Motor leads cross the folding joint of a drone arm inside a corrugated plastic conduit, 13 mm outside, with grooves at least 0.6 mm deep. On the frame side the conduit's end must be held fast, and it must not chafe where it leaves the joint.

Seat: a 19 mm bore through an aluminium flange 14 mm thick; measure from the flange's joint face. Nothing may stand out of that face, since the other half closes on it. Behind the flange lies the arm's tube, 27 mm bore, free for 15 mm before the first rivet. The piece is fitted from that side.

When the arm folds by 140 degrees, the conduit bends sideways to about 20 mm radius straight out of the bore, several times a day, with dust and spray about. The only load is the conduit's own push and pull. Quantity: 1,200 a year.

Holding and not chafing are two jobs for the two ends of one bush. I turn it from acetal, which is slippery, takes up little water and cuts cleanly.

At the joint the 14 mm bore opens in a curve of 12 mm radius to about 17 mm, so the bending conduit lies on a rounded mouth and not on an edge. The mouth starts 0.5 mm inside the joint face, clear of the other half.

At the back a rib, 1 mm wide, narrows the bore to 11.8 mm. It snaps into the conduit's last groove, and a 45 degree ramp leads the conduit over it. The ring round the rib is closed and 5 mm thick, and would have to stretch by 10% to let 13 mm through 11.8 mm, so it is the conduit that must give. To close by 1.2 mm, its last ridge must lose 3.8 mm of girth, and all round, though the next ridge stays whole. Four notches 1.5 mm wide, evenly spaced and cut through the conduit's last ridge and groove before fitting, give 6 mm and leave four tongues, which bend in over the ramp and spring out again behind the rib.

The outside is 19.08 mm for a light press fit. A collar of 22 × 3 mm stops it against the flange's back, so the conduit cannot pull it out through the joint. It ends 17 mm from the face, well short of the rivet.

The model, in CadQuery:

```python
"""Conduit bush. In the fixed half; its rib snaps into the conduit's last groove."""

import math
import cadquery as cq

FLANGE_L = 14
LINER_D = 19
LINER_BORE = 14
LINER_SET = 0.5
LINER_COLLAR = (22, 3)
LINER_PRESS = 0.08
LINER_END = FLANGE_L + LINER_COLLAR[1]
TRUMPET_R, TRUMPET_ANGLE = 12, 30  # its mouth
CONDUIT_D = 13
CONDUIT_RIB = 1
CONDUIT_BARB = 0.6
PIN_LEAD_IN = 0.3
sin, cos = (lambda a, f=f: f(math.radians(a)) for f in (math.sin, math.cos))


def turned(*profile):
    """A piece revolved about z from (radius, z) points."""
    return cq.Workplane("XZ").polyline(profile).close().revolve(360, (0, 0), (0, 1))


TRUMPET_MOUTH = LINER_BORE / 2 + TRUMPET_R * (1 - cos(TRUMPET_ANGLE))
TRUMPET_END = LINER_SET + TRUMPET_R * sin(TRUMPET_ANGLE)
RIB_BORE = CONDUIT_D - 2 * CONDUIT_BARB


def liner():
    """A collared bush with a trumpet mouth, which ends short of the rivets. Origin in the joint face."""
    inside, outside, collar = LINER_BORE / 2, (LINER_D + LINER_PRESS) / 2, LINER_COLLAR[0] / 2
    return (
        cq.Workplane("XZ")
        .moveTo(TRUMPET_MOUTH, LINER_SET)
        .lineTo(outside - PIN_LEAD_IN, LINER_SET)
        .lineTo(outside, LINER_SET + PIN_LEAD_IN)
        .lineTo(outside, FLANGE_L)
        .lineTo(collar, FLANGE_L)
        .lineTo(collar, LINER_END)
        .lineTo(inside, LINER_END)
        .lineTo(inside, TRUMPET_END)
        .tangentArcPoint((TRUMPET_MOUTH, LINER_SET), relative=False)
        .close()
        .revolve(360, (0, 0), (0, 1))
    )


inside, rib = LINER_BORE / 2, RIB_BORE / 2
result = liner().union(
    turned(
        (inside, LINER_END),
        (rib, LINER_END),
        (rib, LINER_END - CONDUIT_RIB),
        (inside, LINER_END - CONDUIT_RIB - inside + rib),
    )
)
```
